The side of a submersible's pontoon is a removable plastic door, 11 mm thick and about 18 kg in weight, whose lower edge must be held against a steel beam behind it. At each of three places along the edge the door has two 5.5 mm holes, 90 mm apart on a level line 20 mm above the edge, and the beam has M5 threads behind them. Something has to spread the screws' pull over the plastic from outside. Each place takes about 120 N when the craft is snatched by the hoist. Divers and deck crew brush past it, and it is always wet with salt water. There are two doors, so six are wanted a year.

Two M5 button heads alone would press on about 94 mm² of plastic. A flat plate of 130 × 44 mm spreads the same pull over more than 5,000 mm², so the door neither creeps nor cracks at its holes.

It is 3 mm stainless 316, cut on the laser, with 17 mm of plate beyond each hole. If the door pulled only at the middle between the screws, the plate would see 120 × 90 / 4 / (44 × 3² / 6) = 41 MPa, far below yield.

The plate reaches 22 mm to either side of the hole line, so it just covers the door's edge. Its corners have 6 mm radii, and it is tumbled after cutting, since people touch it. Both holes are 5.5 mm, in line with the door's. There is nothing to bend or weld, and the piece has no left or right.

The model, in CadQuery:

```python
"""Door keeper."""

import cadquery as cq

CLEAR = {3: 3.4, 4: 4.5, 5: 5.5, 6: 6.6, 8: 9, 10: 11, 12: 13.5, 16: 17.5, 20: 22}  # clearance holes

KEEPER_SCREWS = [(-45, 0), (45, 0)]

keeper = (
    cq.Workplane("XY")
    .box(130, 44, 3, centered=(True, True, False))
    .edges("|Z")
    .fillet(6)
    .faces(">Z")
    .workplane(origin=(0, 0, 3))
    .pushPoints(KEEPER_SCREWS)
    .hole(CLEAR[5])
)

result = keeper
```
